Two thumb joysticks for a classroom robot arm sit on this panel, which bridges two side walls. From its centre, with y across the machine, the walls are at y = ±60.5, each with two 5 mm tabs, 2.9 to 3.1 mm thick, at x = ±8.3 and an M3 fixing at x = 0. Each joystick board is 24 mm wide, lies on top from 7.5 to 57 mm off centre, and has M3 holes 23 mm off centre at x = ±8. The stick stands 43 mm off centre. Its solder tails project below the board within x = ±10, from 29 to 53 mm off centre; a row of header tails 11 mm long lies across the panel at 17.6 mm. Ten jumper wires must pass down between the boards. Pupils may press both sticks at once with 30 N each, and nothing may break. Yearly need: 3,000.

Each press acts 17.5 mm inside a wall, so the panel sees 30 × 17.5 = 525 N mm across its whole middle. The openings decide whether it survives. It is 3 mm acrylic, laser cut, 31 x 130 mm.

The windows under the sticks are 22 x 27.5 mm. They clear the solder tails, leave 1 mm of support under each long edge of the boards, and keep a 4.5 mm rail on either side. Those two rails have a section modulus of 13.5 mm³, so the stress is 39 MPa with no help from the boards. The 21 mm square window for the jumpers leaves 5 mm rails and 35 MPa.

Acrylic breaks near 70 MPa, and sharp corners would use up that margin. The windows therefore have radii of 3 and 2 mm, and the header slots 1.5 mm. A double press at full force still has to be tested.

The model, in FreeCAD:

```python
"""Joystick panel."""

import FreeCAD as App
import Part
from FreeCAD import Vector

T = 3
T_TOLERANCE = 0.1  # the sheet is extruded, and is gauged to this on receipt
PLAY = T_TOLERANCE + 0.1  # a slot is this much larger than its tab
M3_HOLE = 3.2
BASE_W = 130
WALL_Y = 60.5
PANEL_W, PANEL_R = 31, 4
PANEL_TAB_AT, PANEL_TAB_L = 8.3, 5
STICK_SCREW_Y = 23
STICK_SCREW_PITCH = 16
STICK_WINDOW_Y, STICK_WINDOW_L = 41.5, 27.5
STICK_WINDOW_W = 22
HEADER_SLOT_Y, HEADER_SLOT_W, HEADER_SLOT_L = 17.6, 4, 15.5
JUMPER_WINDOW = 21
JUMPER_WINDOW_R, HEADER_SLOT_R = 2, 1.5


def block(x, y, w, l, r=0):
    """A block of the sheet's thickness centred on x, y, with upright edges of radius r."""
    box = Part.makeBox(w, l, T, Vector(x - w / 2, y - l / 2, 0))
    if r:
        box = box.makeFillet(r, [e for e in box.Edges if e.BoundBox.ZLength > T / 2])
    return box


def screw_hole(x, y):
    return Part.makeCylinder(M3_HOLE / 2, T, Vector(x, y, 0))


panel = block(0, 0, PANEL_W, BASE_W, PANEL_R)

cuts = [block(0, 0, JUMPER_WINDOW, JUMPER_WINDOW, JUMPER_WINDOW_R)]
for side in (-1, 1):
    cuts.append(block(0, side * STICK_WINDOW_Y, STICK_WINDOW_W, STICK_WINDOW_L, 3))
    cuts.append(block(0, side * HEADER_SLOT_Y, HEADER_SLOT_L, HEADER_SLOT_W, HEADER_SLOT_R))
    for x in (-PANEL_TAB_AT, PANEL_TAB_AT):
        cuts.append(block(x, side * WALL_Y, PANEL_TAB_L + PLAY, T + PLAY))
    for x in (-STICK_SCREW_PITCH / 2, STICK_SCREW_PITCH / 2):
        cuts.append(screw_hole(x, side * STICK_SCREW_Y))
    cuts.append(screw_hole(0, side * WALL_Y))

result = panel.cut(cuts)
Part.show(result)
```
